- Hangs under the idle end of a slide's table, holds a bellows and takes the blow of the end stops.
- Datum: screw axis and the table's end face; lengths run inward.
- Table: underside 16 above; M3 screws from above at ±18, 7 and 15 along; cross slot 6 x 38, 2 deep, at 24 along.
- A Ø16 ball screw turns through it without touching.
- Bellows frame on the end face: M3 at ±12, 12 above.
- Two Ø18 buffers strike the end face at ±13.5, 14 below, up to 3 kN each.
- It travels in a channel 50 wide with its floor 25 below and 7 mm bevels in the lower corners.
- Guide blocks under the table flank it: inner faces at ±23, from 4 above up to the table.
- Quantity: 200 a year.

What sizes this piece is the overrun: 6,000 N, 30 mm below the joint with the table. The block is milled from 6061-T6, 45 wide, 36 long and 39 high, and fills the channel with 2 mm left underneath. Its width leaves 0.5 mm to the guide blocks on each side. Its 5 mm bevels follow the channel's corners and still back the whole outer edge of each buffer.

A rib, 30 long and 1.5 high, takes the push into the table's slot. With its 0.3 chamfer it bears at 6,000 / (30 x 1.2) = 167 MPa if friction gives nothing, which is high but rare.

The blow also tries to open the joint at the end face. The M3 screws sit there, 29 and 21 mm from the inner edge about which the block tips, and the outer two see about 2 kN each. A 20 mm bore leaves 2 mm round the screw.

The part in FreeCAD (millimetres):

```python
"""Bellows bracket. The origin lies on the screw axis in the end face; y points up and z runs inward."""

import FreeCAD as App
import Part
from FreeCAD import Vector

AXIS_Z = 31  # height of the ball screw
SMALL_LEAD_IN = 0.3
PITCH = {3: 0.5, 4: 0.7, 5: 0.8}  # coarse threads
PILOT_PAST = 3  # a blind hole is drilled so much deeper than its thread
RAIL_Z = 32
BLOCK_H = 16
BLOCK_SUNK = 1  # the blocks stand in grooves of the carriage, which take the side load
CARRIAGE_X, CARRIAGE_L = 272, 180
DECK_Z = RAIL_Z + BLOCK_H - BLOCK_SUNK
BRACKET_SCREW_Y = 18
TAIL_SCREW_XS = (-83, -75)
CARRIAGE_FAR = CARRIAGE_X - CARRIAGE_L / 2
BRACKET_W, BRACKET_LOW, BRACKET_TOP, BRACKET_BEVEL = 45, -23, DECK_Z - AXIS_Z, 5
BRACKET_L, SCREW_WAY_D = 36, 20
TAIL_THREAD = 7
FRAME_THREAD = 7.5
RIB_W, RIB_L, RIB_H, RIB_PLAY = 6, 30, 1.5, 0.02  # across the block's top; it takes the buffers' push
TAIL_RIB_AT = 24
BRACKET_FRAME_SCREW = (12, 43)  # y, z
INWARD = Vector(0, 0, 1)
DOWN = Vector(0, -1, 0)


def pair(y, z, datum=0):
    """A place and its mirror image in the middle plane, with z counted from datum."""
    return [(-y, z - datum), (y, z - datum)]


TAIL_SCREWS = [(x, y) for x in TAIL_SCREW_XS for y in (-BRACKET_SCREW_Y, BRACKET_SCREW_Y)]
TAIL_BRACKET_HOLES = [(y, CARRIAGE_X + x - CARRIAGE_FAR) for x, y in TAIL_SCREWS]
BRACKET_FRAME_SCREWS = pair(*BRACKET_FRAME_SCREW, AXIS_Z)


def drill(d, deep, mouth, way):
    return Part.makeCylinder(d / 2, deep, mouth, way)


def tap(size, deep, mouth, way):
    """A blind tapped hole on its deeper pilot."""
    pilot = drill(size - PITCH[size], deep + PILOT_PAST, mouth, way)
    return drill(size, deep, mouth, way).fuse(pilot)


def bracket_outline(top):
    low = [(BRACKET_W / 2 - BRACKET_BEVEL, BRACKET_LOW), (BRACKET_W / 2, BRACKET_LOW + BRACKET_BEVEL), (BRACKET_W / 2, top)]
    return low + [(-x, y) for x, y in low[::-1]]


def ribbed_block(seat, rib_at):
    """The block with its rib, before drilling."""
    points = [Vector(x, y, 0) for x, y in bracket_outline(seat)]
    outline = Part.makePolygon(points + points[:1])
    block = Part.Face(outline).extrude(Vector(0, 0, BRACKET_L))
    rib_w = RIB_W - RIB_PLAY
    rib_top = BRACKET_TOP + RIB_H
    rib = Part.makeBox(RIB_L, rib_top - seat, rib_w, Vector(-RIB_L / 2, seat, rib_at - rib_w / 2))
    top_edges = [e for e in rib.Edges if abs(e.CenterOfMass.y - rib_top) < 1e-4]
    rib = rib.makeChamfer(SMALL_LEAD_IN, top_edges)
    return block.fuse(rib).removeSplitter()


bracket = ribbed_block(BRACKET_TOP, TAIL_RIB_AT)
bracket = bracket.cut(drill(SCREW_WAY_D, BRACKET_L, Vector(0, 0, 0), INWARD))
for x, y in BRACKET_FRAME_SCREWS:
    bracket = bracket.cut(tap(3, FRAME_THREAD, Vector(x, y, 0), INWARD))
for x, z in TAIL_BRACKET_HOLES:
    bracket = bracket.cut(tap(3, TAIL_THREAD, Vector(x, BRACKET_TOP, z), DOWN))

result = bracket
Part.show(result)
```
